This is the body of a small self-centring chuck; 1,500 a year. Heights are in mm from the shoulder it seats on.

It screws on an M14 x 1 nose, threaded from 4.5 to 13.5, above a 19.98 register 2.5 high. Three jaws, 120 degrees apart, slide radially. Each is 9.94 wide from 17.6 up, with a 5.6 neck from 20.97 to 24.03, and has teeth down to 15.5.

A ring with a spiral on top moves them. It has a 28 bore and is 7.75 thick, with its shoulder at 12.45. Above that it is 59.6 across outside and 30.8 inside, up to 17.4. It must turn freely and be held from below by a 28 mm DIN 471 circlip.

A 150 N side cut acts at 39.5. A 4.8 mm bar holds the body while the ring is turned, and seats the chuck at 8 N m. Chips and oil.

Nearly everything is round about one axis, so the body is turned from C45 and the guideways are milled afterwards, open at the rim for the cutter.

A 27.95 mm hub below carries the ring, with the circlip's groove near its foot. A 30.4 mm shoulder at 12.5 takes the ring's upward thrust, and a skirt bored 60 mm surrounds the spiral.

The guideways are 10 mm wide, narrowed to 6 between 21 and 24. The two tongues this leaves fit the jaws' necks and stop them tipping.

The 20 mm recess is 3 deep, so the chuck seats on the shoulder and not on the register's top. About 8 mm of thread engages. The cut tips the body with 150 x 39.5 = 5.9 N m about a 13.5 mm seat radius, which needs 440 N; seating at 8 N m gives roughly 8 / (0.2 x 14 mm) = 2.9 kN. One 5 mm bar hole lies between two guideways.

CAD program (FreeCAD, mm):

```python
"""Chuck body."""

import FreeCAD as App
import Part
from FreeCAD import Vector

RUN = 0.05
FLOAT = 0.05  # gap above the ring and again below it: 0.1 end play in all
EDGE = 0.5

NOSE_D = 14
REGISTER_D = 20
REGISTER_DEEP = 3
CHUCK_D, CHUCK_H, SKIRT_Z, SKIRT_BORE = 65, 28, 12.5, 60
HUB_D, THRUST_D, CHUCK_BORE = 28, 30.4, 18
WAY_W, WAY_FLOOR, TONGUE_GAP, TONGUE = 10, 15.3, 6, (21, 24)
BAR_D, BAR_SINK, BAR_DEEP, BAR_Z, BAR_ANGLE = 5, 6, 8, 21.5, 60
RING_Z = 4.7
CLIP_T, CLIP_GROOVE, CLIP_SLOT = 1.5, 26.6, 1.6  # DIN 471 28 x 1.5
CLIP_Z = RING_Z - FLOAT - CLIP_T
RIB_H = 2.1
JAW_ROOT = WAY_FLOOR + RIB_H + 0.2
AXIS = Vector(0, 0, 1)


def turned(*points):
    """A solid of revolution about the z axis, from its diameters and heights."""
    outline = [Vector(d / 2, 0, z) for d, z in points]
    face = Part.Face(Part.makePolygon(outline + outline[:1]))
    return face.revolve(Vector(0, 0, 0), AXIS, 360)


hub = HUB_D - RUN
body = turned(
    # hub and clip groove
    (REGISTER_D + 2 * EDGE, 0),
    (hub - 2 * EDGE, 0),
    (hub, EDGE),
    (hub, CLIP_Z),
    (CLIP_GROOVE, CLIP_Z),
    (CLIP_GROOVE, CLIP_Z + CLIP_SLOT),
    (hub, CLIP_Z + CLIP_SLOT),
    (hub, SKIRT_Z),
    # thrust face and skirt
    (THRUST_D, SKIRT_Z),
    (THRUST_D, JAW_ROOT),
    (SKIRT_BORE, JAW_ROOT),
    (SKIRT_BORE, SKIRT_Z),
    (CHUCK_D, SKIRT_Z),
    (CHUCK_D, CHUCK_H - EDGE),
    (CHUCK_D - 2 * EDGE, CHUCK_H),
    # bore, nose hole and register
    (CHUCK_BORE, CHUCK_H),
    (CHUCK_BORE, SKIRT_Z),
    (NOSE_D, SKIRT_Z),
    (NOSE_D, REGISTER_DEEP),
    (REGISTER_D, REGISTER_DEEP),
    (REGISTER_D, EDGE),
)

# jaw ways
for width, z0, z1 in (WAY_W, WAY_FLOOR, TONGUE[0]), (TONGUE_GAP, *TONGUE), (WAY_W, TONGUE[1], CHUCK_H):
    way = Part.makeBox(CHUCK_D, width, z1 - z0, Vector(0, -width / 2, z0))
    for angle in (0, 120, 240):
        body = body.cut(way.rotated(Vector(0, 0, 0), AXIS, angle))

# bar hole, with a 90 degree countersink
mouth, inward = Vector(CHUCK_D / 2, 0, BAR_Z), Vector(-1, 0, 0)
for tool in (
    Part.makeCylinder(BAR_D / 2, BAR_DEEP, mouth, inward),
    Part.makeCone(BAR_SINK / 2, 0, BAR_SINK / 2, mouth, inward),
):
    body = body.cut(tool.rotated(Vector(0, 0, 0), AXIS, BAR_ANGLE))

result = body.removeSplitter()
Part.show(result)
```
